We need the lower of two hub plates for a six-rotor spraying drone, 30 a year. Datum is the vertical centre axis, with x along the first arm and y to the rear.

Six 16 mm square tubes lie on it every 60 degrees from x, each held by M3 studs at radii 48 and 96. Six of these studs rise from the battery tray below, at (±48, 0) and (±48, ±83.1). The other six belong to this plate.

It also carries:
- a circuit board on three M3 studs at radius 26, at 0, 120 and 240 degrees
- six speed controllers, 22 radially by 34, centred at radius 72 and 7 mm anticlockwise of each bay's centreline, held by 2.5 mm ties
- a rear panel 84 x 12, outer face at y = 109, with 2.9 mm screws from below at (±37, 103)

A driver must reach M3 cap screws above it at (±95, ±16). Each arm brings 5.9 N m. Spray mist rises from below, and rinse water gets in.

The plate joins six arms and shields the electrics from below, so it stays closed apart from working holes and six 4 mm drains. I laser it from 1.5 mm 6061-T6 and tumble the edges.

The outline is a hexagon with its corners under the arms, where the outer studs need metal. A tongue 84 mm wide reaches back to y = 109 for the rear panel.

The plate's own studs are clinched into 3 mm holes, so they hold the arms during assembly. The tray's studs pass through 3.4 mm holes. Pairs of slots beside each controller take its tie.

The driver openings at (±95, ±16) are 7.5 mm across. They lie so near the edge that they come out as open notches.

If the arm's 5.9 N m becomes a pull across the 16 mm tube, it is about 370 N. On a strip 20 mm wide that is only 12 MPa.

CAD program (FreeCAD, mm):

```python
"""Lower plate."""

import math

import FreeCAD as App
import Part
from FreeCAD import Vector

BEARINGS = range(0, 360, 60)  # of the arms; the nose lies between the last two
BAYS = range(30, 360, 60)  # the rooms between the arms
PLATE_T = 1.5
ROOT_BOLTS = (48, 96)
M3_CLEAR = 3.4
M3_STUD_HOLE = 3
KEY_HOLE = 6.5  # passes the head of an M3 cap screw
HEX_R, HEX_CORNER = 106, 8  # lower hub plate
TONGUE_W, TONGUE_END = 84, 109  # carries the rear panel
DRAIN_R, DRAIN_D = 55, 4
LUG_X = 95
LUG_Y = 16
TAB_X = ROOT_BOLTS[0]
TAB_YS = [side * ROOT_BOLTS[1] * math.sin(math.radians(60)) for side in (-1, 0, 1)]
CORNERS = [(sx, sy) for sx in (1, -1) for sy in (-1, 1)]
PDB_STUD_R = 26
ESC = (22, 34, 7)
ESC_R = 72
TIE_V, TIE_W, TIE_T = 14, 2.5, 1
PANEL_T = 12
PANEL_SCREW_X = 37


def polar(r, angle):
    return r * math.cos(math.radians(angle)), r * math.sin(math.radians(angle))


TRAY_STUDS = [(side * TAB_X, y) for side in (1, -1) for y in TAB_YS]
HUB_STUDS = [polar(ROOT_BOLTS[0] if a % 180 else ROOT_BOLTS[1], a) for a in BEARINGS]
DOME_SCREWS = [(sx * LUG_X, sy * LUG_Y) for sx, sy in CORNERS]
PDB_STUDS = [polar(PDB_STUD_R, a) for a in (0, 120, 240)]


def round_corners(solid, radius):
    """Fillet the upright edges of a plate."""
    upright = [e for e in solid.Edges if e.BoundBox.ZLength > PLATE_T / 2]
    return solid.makeFillet(radius, upright)


def holes(points, radius):
    return [Part.makeCylinder(radius, PLATE_T + 2, Vector(x, y, -1)) for x, y in points]


def slot(length, width):
    """Cutter for a slot along y, centred on the origin."""
    r, h = width / 2, (length - width) / 2
    wire = Part.Wire([
        Part.LineSegment(Vector(r, -h, -1), Vector(r, h, -1)).toShape(),
        Part.Arc(Vector(r, h, -1), Vector(0, h + r, -1), Vector(-r, h, -1)).toShape(),
        Part.LineSegment(Vector(-r, h, -1), Vector(-r, -h, -1)).toShape(),
        Part.Arc(Vector(-r, -h, -1), Vector(0, -h - r, -1), Vector(r, -h, -1)).toShape(),
    ])
    return Part.Face(wire).extrude(Vector(0, 0, PLATE_T + 2))


hexagon = Part.makePolygon([Vector(*polar(HEX_R, a), 0) for a in (*BEARINGS, 0)])
plate = round_corners(Part.Face(hexagon).extrude(Vector(0, 0, PLATE_T)), HEX_CORNER)
tongue = Part.makeBox(TONGUE_W, 40, PLATE_T, Vector(-TONGUE_W / 2, TONGUE_END - 40, 0))
plate = plate.fuse(round_corners(tongue, 4)).removeSplitter()

cutters = []
tie_slot = slot(TIE_W + 3, TIE_T + 1.5)
for angle in BAYS:
    for side in (-1, 1):
        place = Vector(ESC_R + side * (ESC[0] + TIE_T) / 2, TIE_V, 0)
        cutters.append(tie_slot.translated(place).rotated(Vector(0, 0, 0), Vector(0, 0, 1), angle))
cutters += holes(DOME_SCREWS, KEY_HOLE / 2 + 0.5)  # lets a driver reach the cap screws above
cutters += holes(TRAY_STUDS, M3_CLEAR / 2)
cutters += holes(HUB_STUDS + PDB_STUDS, M3_STUD_HOLE / 2)
cutters += holes([polar(DRAIN_R, a) for a in BAYS], DRAIN_D / 2)
cutters += holes([(side * PANEL_SCREW_X, TONGUE_END - PANEL_T / 2) for side in (-1, 1)], M3_CLEAR / 2)

result = plate.cut(cutters)
Part.show(result)
```
